- Carries a 23 kg petrol generator set in the tail of a tracked carrier.
- Datum: the middle of the engine's feet. Four rubber mounts, 30 mm in diameter with M8 studs, stand 196 mm apart lengthwise and 110 mm apart crosswise.
- Support: two flat steel straps, 30 mm wide, running lengthwise with their middles 220 mm left and right of the datum. They run on past the cradle at both ends.
- Load: three times the set's weight on rough ground, 680 N.
- The engine is cooled by air from below, and its oil is drained downward.
- Heat, oil, mud and water. 200 needed a year.

Between the straps this is a beam 440 mm long, loaded 55 mm each side of its middle: 340 N × 165 mm = 56 N m. The large opening that air and oil need takes out the centre, so the strips beside it do the work.

In flat 3 mm sheet those strips, less the mount holes, have 150 mm³, and would reach 374 MPa. I fold a 22 mm lip up along the front and rear edges. That gives about 780 mm³ and 72 MPa, so plain S235 is enough.

The sheet is 460 mm wide and laps each strap by 25 mm for welding. It is 250 mm long, which keeps the mounts on the flat, clear of the bends. The opening is 120 × 260 mm with 30 mm corners. The mount holes are 9 mm.

The part in FreeCAD (millimetres):

```python
"""Engine cradle. The origin is on the sheet's underside, straight below the middle of the engine's feet; x forward, y to the left, z up."""

import FreeCAD as App
import Part
from FreeCAD import Vector

SIDES = (-1, 1)  # rear and front along x, right and left along y
CLEAR = {3: 3.4, 4: 4.5, 5: 5.5, 6: 6.6, 8: 9, 10: 11}  # ISO 273, medium
TUBE = 40
STRINGER_Y = 220
ENGINE_FEET = (196, 110)
CRADLE_L = 250
CRADLE_T = 3
CRADLE_LIP = 22


def grid(x, y):
    """The four corners of a centred rectangle."""
    return [(a * x / 2, b * y / 2) for a in SIDES for b in SIDES]


def rounded_block(length, width, z, r):
    """A centred block from z up, as high as the lip, with its two lower edges along y rounded."""
    block = Part.makeBox(length, width, CRADLE_LIP, Vector(-length / 2, -width / 2, z))
    return block.makeFillet(r, [e for e in block.Edges if e.BoundBox.YLength > 1 and e.CenterOfMass.z < z + 1])


width = 2 * STRINGER_Y + TUBE / 2

outside = rounded_block(CRADLE_L, width, 0, 2 * CRADLE_T)
inside = rounded_block(CRADLE_L - 2 * CRADLE_T, width + 2, CRADLE_T, CRADLE_T)
cradle = outside.cut(inside)

holes = [Part.makeCylinder(CLEAR[8] / 2, CRADLE_T + 2, Vector(x, y, -1)) for x, y in grid(*ENGINE_FEET)]
window = Part.makeBox(120, 260, CRADLE_T + 2, Vector(-60, -130, -1))  # cooling air and oil drain
window = window.makeFillet(30, [e for e in window.Edges if e.BoundBox.ZLength > CRADLE_T])

result = cradle.cut(holes + [window]).removeSplitter()
Part.show(result)
```
